To tension a rubber track, an upright M12 jack screw pushes up a steel slider that carries the top rollers, and this bracket on the slider's rear face takes the push. With the datum where the screw's axis meets the bracket's underside, the slider's flat face, 27 mm wide, is 29 mm in front and runs up to 18 mm above the datum; the belt passes overhead, sloping down to the rear, so nothing may rise above 25 mm within 15 mm of the axis, and the belt's lugs leave 34 mm between their rows. The push is 1.1 kN with the belt at full pull, the place is muddy and washed daily, and 60 brackets a year are needed.

The bracket is a short cantilever, so I cut its side view from thick plate and let the plate's thickness be its width.

It is 20 mm wide, which leaves 7 mm to the lugs on each side. At the slider it is 20 mm high, of which 18 meet the flat face; there 1.1 kN × 29 mm / 1,080 mm³ gives 30 MPa. That does not leave room for a heavy hand on the spanner: 304 yields at about 210 MPa, so the bracket bears 7.8 kN, and a greased M12 screw gives that at some 13 N m. Tension the belt with no more than 5 N m, which is 25 N at the end of a 200 mm spanner.

The top slopes down to 10 mm at the free end. The bending moment is gone there, and the slope follows the belt overhead. The underside is flat and runs 12 mm past the screw's axis, so the whole 12 mm tip bears on it. The free corners are rounded by 2 and 4 mm.

Material is 304, which welds to a stainless slider and needs no paint where the screw rubs. Laser cutting gives the finished outline. Tumbling breaks the edges before welding.

CAD program (build123d, mm):

```python
"""Jack ear, the bracket that the jack screw pushes up.

x points to the rear and y up. z runs across from one side face, so the screw's axis meets the underside at (0, 0, 10).
"""

from build123d import *

POST_X = 80
POST_SIZE = (70, 40)
POST_WALL = 3
SLIDER_PLAY = 2
SLIDER_SIZE = tuple(v - 2 * POST_WALL - SLIDER_PLAY for v in POST_SIZE)
JACK_D = 12
JACK_X = 140
JACK_EAR_H = 20
JACK_EAR_T = 20


def outline(corners):
    """A face through corners (x, y) or (x, y, radius)."""
    with BuildSketch(mode=Mode.PRIVATE) as sketch:
        Polygon(*[c[:2] for c in corners], align=None)
        for x, y, radius in (c for c in corners if len(c) == 3):
            fillet(sketch.vertices().sort_by_distance((x, y, 0))[0], radius)
    return sketch.sketch_local.face()


def pad(corners, depth, plane=Plane.XY, mode=Mode.ADD):
    """Extrudes an outline from a plane."""
    face = corners if isinstance(corners, Face) else outline(corners)
    extrude(plane.location * face, depth, dir=plane.z_dir, mode=mode)


back = POST_X + SLIDER_SIZE[0] / 2 - JACK_X
with BuildPart() as ear:
    pad([(back, 0), (JACK_D, 0, 2), (JACK_D, JACK_EAR_H / 2, 4), (back, JACK_EAR_H)], JACK_EAR_T)

result = ear.part
```
